Cameras and scanners of up to 5 kg hang under our drone from a plate on rubber buffers. You have the plate.

Origin at its centre, y along the aircraft. Payloads fix with four M3 screws on a 45 mm square, and their cable may come up through the middle. Four buffers hold the plate from above at (±28, ±85), each 15 mm across with an M4 thread. In a full-thrust climb the payload pulls down with 113 N.

If the buffers tear, the plate must drop onto two fixed catches at (0, ±85). Each is an 8 mm spacer coming down past the plate, with a 20 mm washer below it. In normal flight nothing may touch the spacers, and the buffers let the plate sway about 3 mm.

Landing legs leave a space 150 mm wide. Outdoor use, 150 a year. Keep the weight down.

All the holes lie in one plane, so this is a flat laser-cut plate, 80 × 194 mm, in 6061-T6. No bends and no tool are needed at 150 a year.

Thickness follows from bending between payload and buffers. Two windows of 54 × 40 mm save mass and leave a 13 mm strip on each side. Where these strips are narrowest, the moment is half of 113 N at 42 mm, or 2.4 N m. At 3 mm thick that gives about 61 MPa, under a third of yield. A 2.66 mm plate would save 9 g and still hold, at about 77 MPa, but that is a steel gauge, and 6061-T6 sheet is not stocked in it.

The catch holes are 15 mm. An 8 mm spacer then has 3.5 mm all round, more than the expected sway, and the 20 mm washer still cannot pull through. A 30 mm hole in the middle passes the payload's cable. The buffer holes are 4.5 mm and the payload holes 3.4 mm, with R10 at the plate's corners and in the windows.

CAD program (build123d, mm):

```python
"""Payload plate."""

from build123d import *

M3_CLEAR = 3.4
M4_CLEAR = 4.5
LEG_Y = (-94, 76)
DAMPER_X = 28
PAYLOAD_T, PAYLOAD_SIZE, PAYLOAD_SQUARE = 3, (80, 194), 45
PAYLOAD_WINDOW, PAYLOAD_WINDOW_Y = (54, 40), 53
CATCH_HOLE = 15


def payload_outline():
    with BuildSketch() as plate:
        RectangleRounded(*PAYLOAD_SIZE, 10)
        with GridLocations(2 * DAMPER_X, LEG_Y[1] - LEG_Y[0], 2, 2):
            Circle(M4_CLEAR / 2, mode=Mode.SUBTRACT)
        with GridLocations(0, LEG_Y[1] - LEG_Y[0], 1, 2):
            Circle(CATCH_HOLE / 2, mode=Mode.SUBTRACT)
        with GridLocations(PAYLOAD_SQUARE, PAYLOAD_SQUARE, 2, 2):  # gimbal mount: holes 45, M3
            Circle(M3_CLEAR / 2, mode=Mode.SUBTRACT)
        Circle(15, mode=Mode.SUBTRACT)
        with GridLocations(0, 2 * PAYLOAD_WINDOW_Y, 1, 2):
            RectangleRounded(*PAYLOAD_WINDOW, 10, mode=Mode.SUBTRACT)
    return plate.sketch


with BuildPart() as plate:
    extrude(payload_outline(), PAYLOAD_T)

result = plate.part
```
